This part joins a robot's rolling forearm to the bearing and drive spindle behind it. Lengths run forward from the bearing's front face, in mm.

- Bearing: bore Ø70; its inner ring must be clamped between this part and the spindle, which ends at -3.3.
- Spindle: twelve M4 x 60 screws on Ø57, from the front; Ø4 dowel at radius 28.5, 15°.
- Lip seal: Ø80, from 10 to 20.
- Fixed screw heads reach 26, out to Ø137.
- Forearm tube: face at 42, flange Ø136, spigot Ø99.97 x 3, six M6 on Ø121 from 0°, Ø4 dowel 60.5 below centre.
- A steel cable tube, Ø28.04, is pressed in on the axis.
- A Ø5 gauge pin passes through 60.5 above centre.
- Tilting moment 850 N m, peak torque 137 N m.
- Grease behind the seal; 300 a year.

One part must be a bearing clamp, seal track and bolted flange, all true to each other. I turn it from C45 bar. Steel gives the lip seal a track that wears less than aluminium, holds the pressed tube, and takes M6 threads in a 14 mm flange.

At the back a Ø70 pilot, 3 mm long, enters the bearing. The Ø80 shoulder presses the inner ring, and a gap of 0.3 mm to the spindle makes sure that the ring is clamped. The Ø80 sleeve runs on under the seal, and the flange starts at 28, 2 mm clear of the fixed heads.

In front a Ø66 recess sinks the M4 heads, which reach Ø64. Round it the sleeve is only 7 mm thick: 850 N m over 27,000 mm³ gives 31 MPa. The weakest section is the flange. Between the sleeve and the edge of the tube's seat it is 10 mm thick and 10 mm wide, and 850 N m pulls on it with up to 169 N/mm round the Ø80. As a cantilever it sees about 100 MPa, well under the 275 MPa at which normalised C45 bar of this size yields.

A Ø100 seat, 4 mm deep, centres the tube. The bore for the cable tube is 24 mm long, enough to hold it straight.

The model, in build123d:

```python
"""J4 hub. The end of its pilot stands on z = 0, 3 behind the bearing's front face; +z points forward and +y up."""

import math
from collections import namedtuple
from types import SimpleNamespace as Sizes
from build123d import *

STOCK = 3  # on machined faces of castings
DRILLED = 13  # smaller holes in turned pieces are left as drilled
FIT = 0.03  # play of a pilot or dowel
PIN_D = 4
PIN_L = 10
SMALL_ZERO_D = 5
PITCH = {3: 0.5, 4: 0.7, 5: 0.8, 6: 1, 8: 1.25, 10: 1.5, 12: 1.75, 16: 2}
CLEAR = {3: 3.4, 4: 4.5, 5: 5.5, 6: 6.6, 8: 9, 10: 11, 12: 13.5, 16: 18}
J4_UNIT = Sizes(flange=115, thick=9, circle=102, count=12, screw=4, pilot=90, back=27.5, front=90, body=20, out=76, face=21, out_circle=57, out_count=12, out_screw=4,
                bore=29, shaft=35, end=42, end_at=33.5, end_circle=35.5, recess=42, ratio=80)
SEAL_28 = (28, 40, 7)
SEAL_80 = (80, 100, 10)
J4_BEARING = (70, 100, 13)
J4_SEAT_Y = -100
J4_BEARING_AT = 54
J4_RING_L = 20
HUB_GAP = 8
HUB_T = 14
HUB_RECESS_D = 66
HUB_RECESS = 21
TUBE_PILOT = 100
TUBE_BACK_D, TUBE_BACK_CIRCLE = 136, 121
J4_BEARING_Y = J4_SEAT_Y - J4_BEARING_AT  # its front face
TUBE_Y = J4_BEARING_Y - J4_RING_L - HUB_GAP - HUB_T
WAYS = {"+Z": ((0, 0, 1), (1, 0, 0)), "-Z": ((0, 0, -1), (1, 0, 0)), "+X": ((1, 0, 0), (0, 1, 0)),
        "-X": ((-1, 0, 0), (0, -1, 0)), "-Y": ((0, -1, 0), (1, 0, 0)), "+Y": ((0, 1, 0), (-1, 0, 0))}


def on(way, x=0, y=0, z=0, turn=0):
    """The plane through a point that looks this way."""
    normal, across = WAYS[way]
    return Plane(Plane((x, y, z), across, normal).location * Rot(0, 0, turn))


def polar(r, degrees):
    return r * math.cos(math.radians(degrees)), r * math.sin(math.radians(degrees))


def circle_of(d, count, start=0):
    return [polar(d / 2, start + 360 * k / count) for k in range(count)]


def corners(w, h=None):
    return [(u * w / 2, v * (h or w) / 2) for u, v in ((1, 1), (-1, 1), (-1, -1), (1, -1))]


def outline(points):
    """A closed face from (u, v) corners; a third number rounds that corner."""
    face = Face(Wire.make_polygon([p[:2] for p in points]))
    if face.normal_at().Z < 0:
        face = Face(Wire.make_polygon([p[:2] for p in points[::-1]]))
    for u, v, r in (p for p in points if len(p) > 2):
        face = face.fillet_2d(r, [face.vertices().sort_by_distance((u, v, 0))[0]])
    return face


def oblong(w, h, r, u=0, v=0):
    return outline([(u + a, v + b, r) for a, b in corners(w, h)])


def prism(plane, face, start, end):
    return plane.location * Solid.extrude(Pos(0, 0, start) * face, (0, 0, end - start))


def turned(plane, points):
    """The solid of a half section (radius, height[, corner radius]) about the plane's normal."""
    return plane.location * Solid.revolve(Plane.XZ.location * outline(points), 360, Axis.Z)


Skim = namedtuple("Skim", "name plane w h over", defaults=[STOCK + 1])  # a face milled right across
Seat = namedtuple("Seat", "name plane d depth cored over fit lead", defaults=[0, 0, False, 0])  # round; cored: what is open before
Pocket = namedtuple("Pocket", "name plane w h r depth over", defaults=[0])
Groove = namedtuple("Groove", "name plane points w depth count", defaults=[1])  # count: round the plane's origin
RingGroove = namedtuple("RingGroove", "name plane d w depth")  # d: its middle
Ramp = namedtuple("Ramp", "name plane points w")  # a V of 60 degrees, w wide at the plane
Drilled = namedtuple("Drilled", "name plane points d depth over kind pitch", defaults=[0, "drill", 0])


def tapped(name, plane, points, m, depth, over=0, pitch=0):
    return Drilled(name, plane, points, m, depth, over, "tap", pitch or PITCH[m])


def reamed(name, plane, points, d, depth, over=0):
    return Drilled(name, plane, points, d, depth, over, "ream")


def dowel_point(unit):
    """Between two of the screws of a reducer's output."""
    return polar(unit.out_circle / 2, 180 / unit.out_count)


def dowel_hole(plane, d=PIN_D, length=PIN_L):
    """Takes half of a dowel, pressed in."""
    return reamed("dowel hole", plane, [(0, 0)], d, length / 2)


def dowel_way(plane, points=((0, 0),)):
    """Takes the free half of a small dowel."""
    return reamed("dowel way", plane, points, PIN_D + FIT, PIN_L / 2 + 1)


def pilot_hole(cut):
    """Diameter and full depth of the drill that goes first."""
    if cut.kind == "tap":
        return round((cut.d - cut.pitch) * 10 + 0.01) / 10, cut.depth + 2.5 * cut.pitch
    return (round(cut.d, 1) - 0.15, cut.depth + 0.5) if cut.kind == "ream" else (cut.d, cut.depth)


def removed(cut):
    """The solids that a feature takes away."""
    if isinstance(cut, Skim):
        return [prism(cut.plane, outline(corners(cut.w, cut.h)), 0, cut.over + 2)]
    if isinstance(cut, Pocket):
        return [prism(cut.plane, oblong(cut.w, cut.h, cut.r), -cut.depth, cut.over + 1)]
    if isinstance(cut, RingGroove):
        return [turned(cut.plane, [((cut.d + side * cut.w) / 2, z) for side, z in ((-1, -cut.depth), (1, -cut.depth), (1, 1), (-1, 1))])]
    if isinstance(cut, Groove):
        (a, b), (c, d) = cut.points
        shape = Pos((a + c) / 2, (b + d) / 2) * Rot(0, 0, math.degrees(math.atan2(d - b, c - a))) * stadium(math.dist((a, b), (c, d)), cut.w)
        return [prism(cut.plane, Rot(0, 0, 360 * k / cut.count) * shape, -cut.depth, 1) for k in range(cut.count)]
    if isinstance(cut, Ramp):  # along u
        (a, v), (b, _) = cut.points
        tip = -cut.w * math.cos(math.radians(30))
        ends = [turned(on("+Z", u, v), [(0, tip), (cut.w / 2, 0), (0, 0)]) for u in (a, b)]
        return [cut.plane.location * shape for shape in (prism(on("+X", y=v), outline([(0, tip), (cut.w / 2, 0), (-cut.w / 2, 0)]), a, b), *ends)]
    r, top = cut.d / 2, cut.over + 0.5
    if isinstance(cut, Seat):
        mouth = [(r, -cut.lead), (r + cut.lead, 0), (r + cut.lead, top)] if cut.lead else [(r, top)]
        return [turned(cut.plane, [(0, -cut.depth), (r, -cut.depth), *mouth, (0, top)])]
    d, depth = pilot_hole(cut)
    point = [(0, -depth)] if cut.kind == "flat" else [(0, -depth - 0.3 * d), (d / 2, -depth)]
    step = [(d / 2, -cut.depth)] if d < cut.d else []
    shape = turned(Plane.XY, [*dict.fromkeys([*point, *step, (r, -cut.depth), (r, top), (0, top)])])
    return [cut.plane.location * Pos(*p) * shape for p in cut.points]


def stadium(centres, w):
    a, r = centres / 2, w / 2
    return Face(Wire([Edge.make_line((-a, -r), (a, -r)), Edge.make_three_point_arc((a, -r), (a + r, 0), (a, r)),
                      Edge.make_line((a, r), (-a, r)), Edge.make_three_point_arc((-a, r), (-a - r, 0), (-a, -r))]))


def cut_away(*solids):
    add(list(solids), mode=Mode.SUBTRACT)


def machine(cuts):
    for cut in cuts:
        cut_away(*removed(cut))


Turning = namedtuple("Turning", "outside inside")  # each a list of (diameter, z from, z to), rising in z


def contour(steps, inside=False, edge=0.5):
    """Radius and z along stepped diameters, with the outer corners chamfered."""
    way, points = -1 if inside else 1, []
    for k, (d, z0, z1) in enumerate(steps):
        r = d / 2
        free = [d >= DRILLED and (not 0 <= i < len(steps) or way * (d - steps[i][0]) > 2.5 * edge) for i in (k - 1, k + 1)]
        ramp = [edge * (0 <= i < len(steps) and abs(d - steps[i][0]) < edge) for i in (k - 1, k + 1)]  # a small step is a short cone
        points += [(r - way * edge, z0), (r, z0 + edge)] if free[0] else [(r, z0 + ramp[0])]
        points += [(r, z1 - edge), (r - way * edge, z1)] if free[1] else [(r, z1 - ramp[1])]
    return points


def lathed(sizes):
    """The solid of a turned piece, about z."""
    return turned(Plane.XY, contour(sizes.outside) + contour(sizes.inside, True)[::-1])


TUBE_BACK_POINTS = circle_of(TUBE_BACK_CIRCLE, 6)
TUBE_SPIGOT = 3
J4_ZERO = (0, TUBE_BACK_CIRCLE / 2)
TUBE_BACK_PIN = (0, -TUBE_BACK_CIRCLE / 2)
HUB_Y = J4_BEARING_Y + 3  # the hub's pilot enters the bearing
HUB_L = HUB_Y - TUBE_Y
HUB_SEAT = HUB_L - HUB_RECESS
J4_HUB = Turning([(J4_BEARING[0], 0, 3), (SEAL_80[0], 3, HUB_L - HUB_T), (TUBE_BACK_D, HUB_L - HUB_T, HUB_L)],
                 [(SEAL_28[0], 0, HUB_SEAT), (HUB_RECESS_D, HUB_SEAT, HUB_L - TUBE_SPIGOT - 1), (TUBE_PILOT, HUB_L - TUBE_SPIGOT - 1, HUB_L)])
J4_OUT_POINTS = circle_of(J4_UNIT.out_circle, J4_UNIT.out_count)
HUB_DOWEL = dowel_hole(on("+Z", *TUBE_BACK_PIN, HUB_L))
J4_HUB_HOLES = [Drilled("screw holes", on("-Z"), J4_OUT_POINTS, CLEAR[4], HUB_SEAT + 1), tapped("tube threads", on("+Z", z=HUB_L), TUBE_BACK_POINTS, 6, HUB_T + 2.5),
                dowel_way(on("-Z", *dowel_point(J4_UNIT))), HUB_DOWEL, reamed("zero hole", on("+Z", z=HUB_L), [J4_ZERO], SMALL_ZERO_D, HUB_T + 1)]
sizes = J4_HUB
cuts = J4_HUB_HOLES

with BuildPart() as piece:
    add(lathed(sizes))
    machine(cuts)

result = piece.part
```
